The front half of a plush puppy's head needs its soft cover. A hard skull will be shaped to the cover's inside; it is moulded and leaves its mould straight forward.

Datum: x across, y up from the chin, z forward from the seam.

- Joins the rear cover in the plane z = 0. Half widths there at each height y: 54 at 10, 63 at 20, 67 at 34 to 50, 65 at 66, 61 at 84, 54 at 100, 43 at 114, 26 at 124, closing at 129 mm.
- Neck collar: 34 mm across, upright on x = z = 0, entering from below.
- Posts up to 5.8 mm across pass through along z: eyes at (±34, 49), muzzle at (0, 36).
- A young puppy's look: full cheeks, low face, receding forehead.
- Soft to stroke, wiped clean, indoors.
- 500,000 a year.

The seam outline is fixed, so what I can shape is how far the face comes forward. I put the fullness low: 64 mm deep at 10 mm above the chin, 67 mm at 20, then 59 at eye height and 49 at the forehead. That gives cheeks and a flat, broad chin, and lets the brow fall back.

The material is short plush, 3 mm with its pile, cut and sewn and stretched over the skull. The sides close in by about 1.5° from the seam forward, so that the skull behind can follow the cover and still leave its mould.

The neck opening is 34 mm across, the collar's own size, so the fur closes round it; this panel carries the front half. The three post holes are 7 mm, which leaves 0.6 mm round each post for the stretch of the cloth. The eyes and muzzle cover them.

The model, in FreeCAD:

```python
"""Face skin."""

import math

import FreeCAD as App
import Part
from FreeCAD import Vector


def polar(centre, radius, angle):
    return (centre[0] + radius * math.cos(math.radians(angle)), centre[1] + radius * math.sin(math.radians(angle)))


HEAD_FORM = (
    (0, 0, 0, 0, 0, 2.2),
    (1, -29, 29, -23, 40, 2.3),
    (4, -42, 42, -32, 56, 2.4),
    (10, -54, 54, -41, 64, 2.4),
    (20, -63, 63, -49, 67, 2.3),
    (34, -67, 67, -56, 65, 2.2),
    (50, -67, 67, -59, 59, 2.1),
    (66, -65, 65, -60, 55, 2.2),
    (84, -61, 61, -58, 49, 2.2),
    (100, -54, 54, -52, 40, 2.2),
    (114, -43, 43, -41, 28, 2.1),
    (124, -26, 26, -26, 15, 2),
    (129, 0, 0, 0, 0, 2),
)
PLUSH = 3  # short white plush with its pile, drawn smooth
NECK_HOLE = 34
POST_HOLE = 7
EYE_AT = (34, 49)
MUZZLE_Y = 36
FACE_POSTS = ((-EYE_AT[0], EYE_AT[1]), EYE_AT, (0, MUZZLE_Y))
SHELL_DRAFT = 1.5


def course(rows):
    """Steps between the rows, and slopes that never overshoot them and round off both tips."""
    pairs = list(zip(rows, rows[1:]))
    steps = [math.hypot(b[0] - a[0], max(abs(v - u) for u, v in zip(a[1:5], b[1:5]))) for a, b in pairs]
    rates = [[(v - u) / step for u, v in zip(a, b)] for (a, b), step in zip(pairs, steps)]
    between = [[2 * p * q / (p + q) if p * q > 0 else 0 for p, q in zip(a, b)] for a, b in zip(rates, rates[1:])]
    first, last = ([0, *(1.15 * v for v in rate[1:])] for rate in (rates[0], rates[-1]))
    return steps, [first, *between, last]


def row_at(rows, share):
    """The row at that share of the way from tip to tip."""
    steps, slopes = course(rows)
    run, k = share * sum(steps), 0
    while k < len(steps) - 1 and run > steps[k]:
        run, k = run - steps[k], k + 1
    t, step = run / steps[k], steps[k]
    return [
        (1 + 2 * t) * (1 - t) ** 2 * a + t * (1 - t) ** 2 * step * p + t * t * (3 - 2 * t) * b + t * t * (t - 1) * step * q
        for a, b, p, q in zip(rows[k], rows[k + 1], slopes[k], slopes[k + 1])
    ]


def on_form(rows, share, turn, side):
    """A point of a form; turn runs from 0 to 180 over one side of the parting plane, from which it leans in."""
    along, low, high, below, above, power = row_at(rows, share)
    across, up = polar((0, 0), 1, turn)
    full = (abs(across) ** power + abs(up) ** power) ** (-1 / power)
    depth = full * up * (above if side > 0 else below)
    lean = math.tan(math.radians(SHELL_DRAFT)) * depth * side
    along, width = along + lean * (1 - 2 * share) ** 3, (low + high) / 2 + full * across * ((high - low) / 2 - lean)
    return Vector(width, along, depth)


def outward(rows, share, turn, side):
    here = on_form(rows, share, turn, side)
    way = (on_form(rows, share + 0.001, turn, side) - here).cross(on_form(rows, share, turn + 0.1, side) - here)
    way.normalize()
    return way * side


def rib_line(rows, share, side, inset, tip):
    """Half a section, moved in by inset."""
    turns = range(0, 181, 10)
    points = [on_form(rows, share, t, side) - outward(rows, share, t, side if t % 180 else 1) * inset for t in turns]
    if tip:
        points = [Vector(p.x, points[0].y, p.z) for p in points]
    rims = [abs(points[0].z), abs(points[-1].z)]
    points = [p + Vector(0, 0, side * rims[t > 90] * (1 - math.sin(math.radians(t)))) for p, t in zip(points, turns)]
    points[0], points[-1] = (Vector(p.x, p.y, 0) for p in (points[0], points[-1]))
    curve = Part.BSplineCurve()
    curve.interpolate(Points=points, Parameters=[float(t) for t in turns])
    return curve.toShape()


def body(rows, inset, side):
    """Half of a form on one side as a smooth solid, inset from the fur's outside."""
    length, count = sum(course(rows)[0]), 34
    start, sections = 2.5 / length, []
    for k in range(count):
        even = k / (count - 1)
        share = start + (1 - 2 * start) * (0.3 * even + 0.7 * math.sin(math.pi / 2 * even) ** 2)  # closer toward the tips
        rib = rib_line(rows, share, side, inset, k in (0, count - 1))
        base = Part.makeLine(rib.Vertexes[-1].Point, rib.Vertexes[0].Point)
        sections.append(Part.Wire([rib, base]))
    return Part.makeLoft(sections, True, False, False, 8)


def half_shell(rows, inset, wall, side):
    """An even wall on one side of the parting plane, with a flat rim."""
    faces, rims = [], []
    for depth in (inset, inset + wall):
        *curved, flat = sorted(body(rows, depth, side).Faces, key=lambda f: -abs(f.CenterOfMass.z))
        faces, rims = faces + curved, rims + [Part.Face(flat.OuterWire)]
    skin = Part.makeCompound(faces + rims[0].cut(rims[1]).Faces)
    skin.sewShape()
    return Part.makeSolid(skin.Shells[0])


side = 1

panel = half_shell(HEAD_FORM, 0, PLUSH, side)
panel = panel.cut(Part.makeCylinder(NECK_HOLE / 2, 20, Vector(0, -10, 0), Vector(0, 1, 0)))
if side > 0:
    for x, y in FACE_POSTS:
        panel = panel.cut(Part.makeCylinder(POST_HOLE / 2, 200, Vector(x, y, -100)))

result = panel
Part.show(result)
```
